- An upright shaft on which a powered exoskeleton leg hangs and turns, 32° each way.
- Heights are from the underside of its gear case, upward positive.
- Two 17 × 35 × 10 mm ball bearings, from −5 to 5 and from 32.5 to 42.5.
- Between them a gear wheel, bore 17 mm, with a 5 × 10 mm key centred at 11.5, in the arm's plane. The wheel carries the pin that stops the turning, so the key's direction centres the swing. A shim and a sleeve fill the stack, and a 2.5 mm ring lies on the upper bearing.
- At the bottom hangs a flat arm, 10 mm thick and 30 mm wide, centred on the axis, with its top edge at −9.5. Two 6 mm shoulder screws cross it at −15, 15 mm apart.
- On top, at 48, sits a sensor magnet with a 6 × 7 mm stem.
- Loads: 76 N m peak of bending from the arm, in its own plane; 9 N m peak of torque; the leg's weight.
- Quantity: four a year.

Bending governs, not torque. At the lower bearing 76 N m on a 17 mm shaft gives 76,000 / 482 = 158 MPa, so I choose 42CrMo4, turned and then ground on the journals. The keyseat is 3 mm deep and begins above that bearing, where the moment has already begun to fall.

The full moment passes the corner at −5, between journal and shoulder. Left sharp, it would raise the 158 MPa three times or more, and a crack could start there. So it has a radius of 0.3 mm, and no more, or the bearing's own corner won't clear it. Even this radius raises the stress about 2.3 times, to some 360 MPa, so I take the steel quenched and tempered, with a yield of 750 MPa.

The lower end is a 34 mm head milled to 22 mm across. A 10.1 mm slot makes it a fork with cheeks of about 6 mm, so both screws are held on either side of the arm. As a couple over 15 mm they carry 5.1 kN each, about 90 MPa in double shear. Their holes are reamed, which keeps the arm from rocking.

A 21 mm shoulder stands under the lower bearing's inner ring. At the top a circlip groove at 45 closes the stack, so the leg's weight hangs on the circlip and the upper bearing. The journals are 16.99 mm, so the bearings slide on. A blind reamed hole takes the magnet's stem.

The part in FreeCAD (millimetres):

```python
"""Rotation shaft. Its forked head takes the hip arm; the sensor's magnet is bonded into its top."""

import FreeCAD as App
import Part
from FreeCAD import Vector

X, Y, Z = Vector(1, 0, 0), Vector(0, 1, 0), Vector(0, 0, 1)
LEAD_IN = 0.5
SLIP = 0.03
BEARINGS = {"6003": (17, 35, 10)}
CIRCLIPS = {17: (16.2, 1.1)}  # groove diameter and width
KEYS = {17: (5, 3)}  # width and depth in the shaft
WHEEL_Z = 6.5
WHEEL_T = 10
UPPER_BEARING_Z = 32.5
COVER_T = 5
FORK_D, FORK_W, FORK_TOP, FORK_BOTTOM, FORK_FLOOR = 34, 22, -6, -21.5, -9
FORK_BOLTS, FORK_BOLT_Z, FORK_BOLT_D, ROTATION_SHAFT_TOP = (-7.5, 7.5), -15, 6, 48  # ISO 7379 shoulder screws in reamed holes
SHAFT_D = 17
JOURNAL_D = SHAFT_D - 0.01  # g6: bearings are tight in their housings only, and slide onto the shafts
JOURNAL_FILLET = 0.3  # at the shoulder, where the full bending passes; the most that the bearing's own corner clears
ARM_T = 10
RING_L = 2.5
MAGNET_STEM = 6
MAGNET_STEM_L = 7


def stepped(steps, bore=0, edge=LEAD_IN):
    """Half section of a shaft along z from steps (diameter, from, to), with chamfered ends."""
    rim = [(d / 2, z) for d, *ends in steps for z in ends]
    (r0, z0), (r1, z1) = rim[0], rim[-1]
    return [(bore / 2, z0), (r0 - edge, z0), (r0, z0 + edge), *rim[1:-1], (r1, z1 - edge), (r1 - edge, z1), (bore / 2, z1)]


def turned(section):
    """The solid of revolution about z of a half section (r, z)."""
    points = [Vector(r, 0, z) for r, z in section]
    return Part.Face(Part.makePolygon(points + points[:1])).revolve(Vector(0, 0, 0), Z, 360)


def groove(d, inner, z, width):
    """The ring to cut for a clip's groove, from z upward."""
    return turned([(inner / 2, z), (d, z), (d, z + width), (inner / 2, z + width)])


def keyseat(d, z, length):
    """The key shape to cut for a closed keyseat in the +y side of a shaft."""
    width, deep = KEYS[d]
    y, r, s = d / 2 - deep, width / 2, (length - width) / 2
    a, b = Vector(-r, y, z - s), Vector(-r, y, z + s)
    c, e = Vector(r, y, z + s), Vector(r, y, z - s)
    outline = Part.Wire([
        Part.LineSegment(a, b).toShape(),
        Part.Arc(b, Vector(0, y, z + length / 2), c).toShape(),
        Part.LineSegment(c, e).toShape(),
        Part.Arc(e, Vector(0, y, z - length / 2), a).toShape(),
    ])
    return Part.Face(outline).extrude(Y * width)


def blind_reamed(d, top, depth):
    """A reamed hole down from top on the z axis; it ends in the point of the drill that goes first."""
    drill_d = round(d - 0.2, 1)
    drill_end = top - depth - 0.5
    return turned([(0, top), (d / 2, top), (d / 2, top - depth), (drill_d / 2, top - depth),
                   (drill_d / 2, drill_end), (0, drill_end - 0.3 * drill_d)])


ROTATION_CLIP = UPPER_BEARING_Z + BEARINGS["6003"][2] + RING_L
ROTATION_SHAFT_STEPS = [(FORK_D, FORK_BOTTOM, FORK_TOP), (21, FORK_TOP, -COVER_T), (JOURNAL_D, -COVER_T, ROTATION_SHAFT_TOP)]
MAGNET_SOCKET, FORK_SLOT = MAGNET_STEM_L + 1, ARM_T + 0.1

shaft = turned(stepped(ROTATION_SHAFT_STEPS))
shoulder = [e for e in shaft.Edges
            if isinstance(e.Curve, Part.Circle)
            and abs(e.Curve.Center.z + COVER_T) < 0.1
            and abs(e.Curve.Radius - JOURNAL_D / 2) < 0.001]
shaft = shaft.makeFillet(JOURNAL_FILLET, shoulder)
shaft = shaft.cut(groove(SHAFT_D, CIRCLIPS[SHAFT_D][0], ROTATION_CLIP, CIRCLIPS[SHAFT_D][1]))
shaft = shaft.common(Part.makeBox(FORK_W, 2 * FORK_D, 4 * ROTATION_SHAFT_TOP,
                                  Vector(-FORK_W / 2, -FORK_D, -2 * ROTATION_SHAFT_TOP)))
shaft = shaft.cut(Part.makeBox(FORK_SLOT, 2 * FORK_D, FORK_D,
                               Vector(-FORK_SLOT / 2, -FORK_D, FORK_FLOOR - FORK_D)))
shaft = shaft.cut(keyseat(SHAFT_D, WHEEL_Z + WHEEL_T / 2, WHEEL_T))
for y in FORK_BOLTS:
    shaft = shaft.cut(Part.makeCylinder(FORK_BOLT_D / 2, FORK_W, Vector(-FORK_W / 2, y, FORK_BOLT_Z), X))
shaft = shaft.cut(blind_reamed(MAGNET_STEM + SLIP, ROTATION_SHAFT_TOP, MAGNET_SOCKET))

result = shaft.removeSplitter()
Part.show(result)
```
